The sloping floor of a drone's tank rests on a round tube at each side, and this piece joins the two. Work square to the floor, from the tube's axis.

- The tube is 20 mm thick and runs level, across the slope.
- Two M5 threaded inserts in the floor end 13 mm above the axis, 26 mm to either side of it.
- The tube has a 2.8 mm pilot hole directly below the axis, for a 3.5 mm tapping screw at the piece's middle.
- The piece must neither turn nor slide on the tube.
- In a hard landing the full tank presses down with 300 N.
- The tube is pushed in from one end at assembly.
- Liquid fertiliser drips on it.
- Two per drone makes 6,000 a year.

Seen along the tube, the shape never changes: a ring with a flange on top. That makes it an extrusion in 6061-T6, sawn 56 mm long, drilled and anodised against the fertiliser.

The bore is 20.4 mm, so the tube slides in with 0.2 mm all round. The metal is 2.8 mm thick at the sides, above and below.

The flange is 68 mm wide and 3 mm thick, with its top 13 mm above the axis, so it lies on the two inserts. Each takes 150 N, 13 mm outside the body. That is 1.95 N m over 56 × 3² / 6 = 84 mm³, or 23 MPa.

The flange's holes are 6.6 mm for M5 screws, which leaves play for the moulded tank's inserts. A 4.5 mm hole underneath lets the tapping screw through into the tube, and that one screw stops both turning and sliding.

The part in FreeCAD (millimetres):

```python
"""Tank saddle."""

import math
import FreeCAD as App
import Part
from FreeCAD import Vector

BOTH = (1, -1)
CLEAR = {3: 3.4, 4: 4.5, 5: 5.5, 6: 6.6}  # ISO 273 medium
BRACE_D = 20
SADDLE_RISE = 14
SADDLE_L = 56
SADDLE_SCREW = 26
Y = Vector(0, 1, 0)
Z = Vector(0, 0, 1)


def mirrored(half):
    return half + [(-u, v, r) for u, v, r in half[::-1]]


def outline(points, y):
    """A face at y through corners (u, v, radius)."""
    corners = [Vector(u, y, v) for u, v, _ in points]
    arcs = []
    for i, (_, _, radius) in enumerate(points):
        corner = corners[i]
        back = (corners[i - 1] - corner).normalize()
        ahead = (corners[(i + 1) % len(corners)] - corner).normalize()
        half_angle = back.getAngle(ahead) / 2
        reach = radius / math.tan(half_angle)
        middle = (back + ahead).normalize() * (radius / math.sin(half_angle) - radius)
        arcs.append((corner + back * reach, corner + middle, corner + ahead * reach))
    edges = []
    for arc, following in zip(arcs, arcs[1:] + arcs[:1]):
        edges.append(Part.Arc(*arc).toShape())
        edges.append(Part.LineSegment(arc[2], following[0]).toShape())
    return Part.Face(Part.Wire(edges))


SADDLE_BORE, SADDLE_T = BRACE_D + 0.4, 3
TANK_SADDLE = mirrored([(13, -13, 9), (13, SADDLE_RISE - 1 - SADDLE_T, 2), (34, SADDLE_RISE - 1 - SADDLE_T, 1), (34, SADDLE_RISE - 1, 1)])
# at, along, d, depth
SADDLE_HOLES = [
    (Vector(0, 0, -13), Z, CLEAR[4], 4),
    *((Vector(s * SADDLE_SCREW, 0, SADDLE_RISE - 1), -Z, CLEAR[6], SADDLE_T) for s in BOTH),
]

saddle = outline(TANK_SADDLE, -SADDLE_L / 2).extrude(Y * SADDLE_L)
saddle = saddle.cut(Part.makeCylinder(SADDLE_BORE / 2, SADDLE_L, Vector(0, -SADDLE_L / 2, 0), Y))
for at, along, d, depth in SADDLE_HOLES:
    saddle = saddle.cut(Part.makeCylinder(d / 2, depth, at, along))

result = saddle.removeSplitter()
Part.show(result)
```
